- Four of these stand in the cross of a robot's ankle and let the foot pitch and roll; sixteen are needed a year.
- Cross: aluminium, with reamed 12 mm bores. Its flat face is the datum.
- Bearing: 12 x 28 x 8 mm. Its inner ring begins 2 mm from the face and must be held off by that much, without rubbing on the outer ring.
- Encoder: some pins carry a round magnet, 6 x 2.5 mm, whose outer face must lie 14.5 mm from the datum. The field must not leak away into the pin.
- The plate round the bearing has a 24 mm opening at the magnet.
- Load: up to 1.4 kN across the pin at the middle of the bearing, swinging by 25 degrees at most.

An ordinary steel pin would draw off the magnet's field, so this one is 303 stainless, which is not magnetic and turns well. It is turned from bar in two chuckings, and its two seats are then ground.

The root is pressed 12 mm deep into the cross with 0.025 mm of interference. A collar 2 mm thick seats on the cross and sets the bearing's distance. At 15.96 mm across it touches the inner ring only.

The load acts 6 mm from the cross: 1.4 kN x 6 mm = 8.4 N m, which is 50 MPa in a 12 mm section. 303 yields at about four times that.

Beyond the bearing a 9 mm nose holds the magnet in a pocket 6.1 across and 2.5 deep, so the pocket takes nothing from the loaded length. All pins have it, which keeps them one piece.

The part in CadQuery (millimetres):

```python
"""Trunnion pin."""

import cadquery as cq

SLIP = 0.04  # off the collar's diameter
PIN_PRESS = 0.025  # on a ground pin, in aluminium
LEAD_IN = 0.5
MAGNET = (6, 2.5)
JOINT_BEARING = (12, 28, 8)  # 6001
PIN_SEAT, PIN_COLLAR, PIN_NOSE = 12, (16, 2), (9, 4.5)
MAGNET_SEAT = JOINT_BEARING[2] + PIN_NOSE[1] - MAGNET[1]  # from a pin's collar


def trunnion_section(seat, gap):
    """z = 0 is the face it is pressed into, and its collar reaches across the gap to the bearing; the nose holds an encoder's magnet."""
    press, bearing = (JOINT_BEARING[0] + PIN_PRESS) / 2, JOINT_BEARING[0] / 2
    collar, nose, pocket = (PIN_COLLAR[0] - SLIP) / 2, PIN_NOSE[0] / 2, (MAGNET[0] + 0.1) / 2
    end = gap + JOINT_BEARING[2]
    top = end + PIN_NOSE[1]
    return (
        cq.Workplane("XZ")
        .polyline([
            (0, -seat),
            (press - LEAD_IN, -seat), (press, -seat + LEAD_IN),
            (press, 0), (collar, 0),
            (collar, gap - 0.3), (collar - 0.3, gap),
            (bearing, gap),
            (bearing, end - LEAD_IN), (bearing - LEAD_IN, end),
            (nose, end),
            (nose, top - 0.3), (nose - 0.3, top),
            (pocket, top), (pocket, gap + MAGNET_SEAT),
            (0, gap + MAGNET_SEAT),
        ])
        .close()
    )


ANKLE_PIN = (PIN_SEAT, PIN_COLLAR[1])


def make_trunnion_pin():
    return trunnion_section(*ANKLE_PIN).revolve(360, (0, 0, 0), (0, 1, 0))


result = make_trunnion_pin()
```
